- A pivot pin for a sewer crawler: six in its camera lift, four in the joint at its tail.
- Measured outward from the face that it stands on: a plastic bush of 8 mm bore fills 0.1 to 7.6 mm in the lift, and 0.5 to 6 mm in the tail joint.
- The moving arm must not come off outward.
- The metal behind the face (stainless or brass) is 9 mm thick at its thinnest; nothing may stick out of its far side.
- Worst steady load: a 2 kN pull on the tail, shared by two pins, acting 3.75 mm from the face.
- Slow swinging in grit and sewage.
- Fitted and removed from outside.
- 1,500 a year.

The pin stands out from one side only, so bending governs: 1 kN × 3.75 mm = 3.75 N m. On the 7.95 mm journal that is 76 MPa. On the 4.6 mm relief beside the thread it would be about 390 MPa. So an 8 mm pilot, 2.5 deep in a bored seat, takes the bending, and the M6 thread behind it clamps the pilot's end to the seat's floor. Without that clamp so short a pilot would tip in its sliding fit and bend the relief after all. At the floor the load's moment is 1 kN × 6.25 mm = 6.25 N m. Tightened to 6 N m, the thread pulls with about 5 kN (6 N m / (0.2 × 6 mm)), which keeps the pilot's end, a ring of 3 to 3.7 mm radius, pressed down all round up to about 7.7 N m (5 kN × (3.7² + 3²) / (4 × 3.7) mm). That is only a fifth more than the load's moment, so the bolt needs a torque wrench. Threadlocker keeps the bolt tight while the arm swings.

Pilot, relief and thread together are 8.8 mm long, inside the 9 mm available.

The journal is 7.7 long. The pilot's end stops on the floor of its seat, so the 12 mm head stays 0.1 clear of the longer bush, and tightening never pinches the arm. A 4 mm hexagon socket lets the head stay 2 mm thin.

I turn it from 420 stainless, harden it, and grind journal and pilot. A hard, smooth journal wears a plastic bush slowly, even with grit about.

The part in FreeCAD (millimetres):

```python
"""Pivot bolt."""

import math
import FreeCAD as App
import Part
from FreeCAD import Vector

SLIP, RUN = 0.02, 0.05  # off the shaft's diameter: sliding on, turning
BUSH_BORE = 8
BOLT_JOURNAL, BOLT_PILOT, BOLT_THREAD, BOLT_HEAD, BOLT_SOCKET = 7.7, 2.5, 8.8, (12, 2), (4, 3.5)  # the pilot stands in a bored seat and takes the bending

PIN_R = (BUSH_BORE - RUN) / 2
PIN_SEAT_R = (BUSH_BORE - SLIP) / 2
BOLT_TOP, BOLT_RELIEF = BOLT_JOURNAL + BOLT_HEAD[1], (2.3, BOLT_PILOT + 1.5)
PIVOT_BOLT_PROFILE = [
    (0, -BOLT_THREAD),
    (3 - 0.7, -BOLT_THREAD),
    (3, -BOLT_THREAD + 0.7),
    (3, -BOLT_RELIEF[1]),
    (BOLT_RELIEF[0], -BOLT_RELIEF[1]),
    (BOLT_RELIEF[0], -BOLT_PILOT),
    (PIN_SEAT_R - 0.3, -BOLT_PILOT),
    (PIN_SEAT_R, -BOLT_PILOT + 0.3),
    (PIN_SEAT_R, 0),
    (PIN_R, 0),
    (PIN_R, BOLT_JOURNAL),
    (BOLT_HEAD[0] / 2, BOLT_JOURNAL),
    (BOLT_HEAD[0] / 2, BOLT_TOP - 0.6),
    (BOLT_HEAD[0] / 2 - 0.6, BOLT_TOP),
    (0, BOLT_TOP),
]


def turned(profile):
    points = [Vector(r, 0, z) for r, z in profile]
    section = Part.Face(Part.makePolygon(points + points[:1]))
    return section.revolve(Vector(0, 0, 0), Vector(0, 0, 1), 360)


def hex_socket(flats, top, depth):
    r = flats / 2 / math.cos(math.radians(30))
    corners = [Vector(r * math.cos(math.radians(60 * k)), r * math.sin(math.radians(60 * k)), top - depth) for k in range(6)]
    hexagon = Part.Face(Part.makePolygon(corners + corners[:1]))
    return hexagon.extrude(Vector(0, 0, depth))


bolt = turned(PIVOT_BOLT_PROFILE)
bolt = bolt.cut(hex_socket(BOLT_SOCKET[0], BOLT_TOP, BOLT_SOCKET[1]))
bolt = bolt.cut(Part.makeCylinder(BOLT_SOCKET[0] / 2, BOLT_SOCKET[1] + 1, Vector(0, 0, BOLT_TOP - BOLT_SOCKET[1] - 1)))

result = bolt
Part.show(result)
```
